Cover the belt drive at a robot mast's shoulder. Crews wear gloves, and stones over 10 mm must stay out. Positions are from the large pulley's axis along the belt, and from the belt plate's face, in mm.

- The large pulley is 80.4 across its flanges. Its hub reaches 36 from the plate.
- At 115 along the belt, a bearing strap 42 across reaches 41 from the plate. It shifts by ±1.5 along the belt.
- Round the belt, the belt plate's outline is two circles, radius 44 and 30, with their tangents. It has M4 threads at 50 along and 17 to either side, between the belt's runs.
- A post between the threads is 12 wide. The bearing strap's arm runs over it and is 16 wide.
- The crew must see the belt without taking the cover off.
- It has to withstand knocks and hosing. Water may enter but must drain. The pulleys' axes lie level, and the belt rises by 4° from the large pulley to the small one. 12 a year.

At twelve a year a mould makes no sense, and a deep cover with inner columns is awkward to fold from sheet. I print it in PA12 powder, which is tough and needs no supports. Its open side lets the loose powder out.

The outline follows the belt plate. With 2 mm walls it leaves 1.8 mm round the large pulley. It is 44 mm high, which leaves 1 mm over the bearing strap. The outer edge is rounded by 9 mm, so knocks glance off.

Two 13 mm columns stand between the belt's runs and take the M4 screws. Each is counterbored until only 10 mm lies under the head, so short screws serve.

Ten 9 mm holes round the large end show the belt and drain all but the last 2.5 mm of water, which seeps out along the unsealed joint with the plate. They are too small for a gloved finger or a 10 mm stone.

The part in OpenSCAD (millimetres):

```openscad
// Belt guard.

$fn = 144;
eps = 0.01;

SIDES = [-1, 1];  // left, right
CLEAR_4 = 4.5;  // clearance hole
BELT_SPAN = 115;
BELT_PLATE_R = [44, 30];
GUARD_H = 44;
GUARD_R = 9;
GUARD_WALL = 2;
GUARD_HOLE = 9;
GUARD_SCREWS = [for (s = SIDES) [50, s * 17]];  // along the belt from the shoulder, and across
POST_R = 6.5;
HEAD_R = 4.5;
SCREW_FLOOR = 10;
ARC_STEPS = 12;


// A cylinder with its top edge rounded.
module rounded_disc(radius, height, round_r) {
    rotate_extrude()
        polygon(concat(
            [[0, 0], [radius, 0]],
            [for (k = [0 : ARC_STEPS])
                let (a = 90 * k / ARC_STEPS)
                [radius - round_r + round_r * cos(a), height - round_r + round_r * sin(a)]],
            [[0, height]]
        ));
}

// Two circles along x and the tangents between them, rounded at the top.
module two_circles(span, r0, r1, height, round_r) {
    hull() {
        rounded_disc(r0, height, round_r);
        translate([span, 0, 0])
            rounded_disc(r1, height, round_r);
    }
}

module shell() {
    difference() {
        two_circles(BELT_SPAN, BELT_PLATE_R[0], BELT_PLATE_R[1], GUARD_H, GUARD_R);
        translate([0, 0, -eps])
            two_circles(BELT_SPAN, BELT_PLATE_R[0] - GUARD_WALL, BELT_PLATE_R[1] - GUARD_WALL,
                        GUARD_H - GUARD_WALL + eps, GUARD_R - GUARD_WALL);
    }
}

module screw_hole() {
    translate([0, 0, -eps])
        cylinder(h = GUARD_H + 2 * eps, d = CLEAR_4);
    translate([0, 0, SCREW_FLOOR])
        cylinder(h = GUARD_H - SCREW_FLOOR + eps, r = HEAD_R);
}

module guard() {
    difference() {
        union() {
            shell();
            for (p = GUARD_SCREWS)
                translate(p)
                    cylinder(h = GUARD_H - 1, r = POST_R);
        }
        for (p = GUARD_SCREWS)
            translate(p)
                screw_hole();
        // sight holes for the belt
        for (z = [9, 22], a = [120 : 30 : 240])
            rotate([0, 0, a])
                translate([BELT_PLATE_R[0] - 2 * GUARD_WALL, 0, z])
                    rotate([0, 90, 0])
                        cylinder(h = 2 * GUARD_WALL + eps, d = GUARD_HOLE);
    }
}

guard();
```
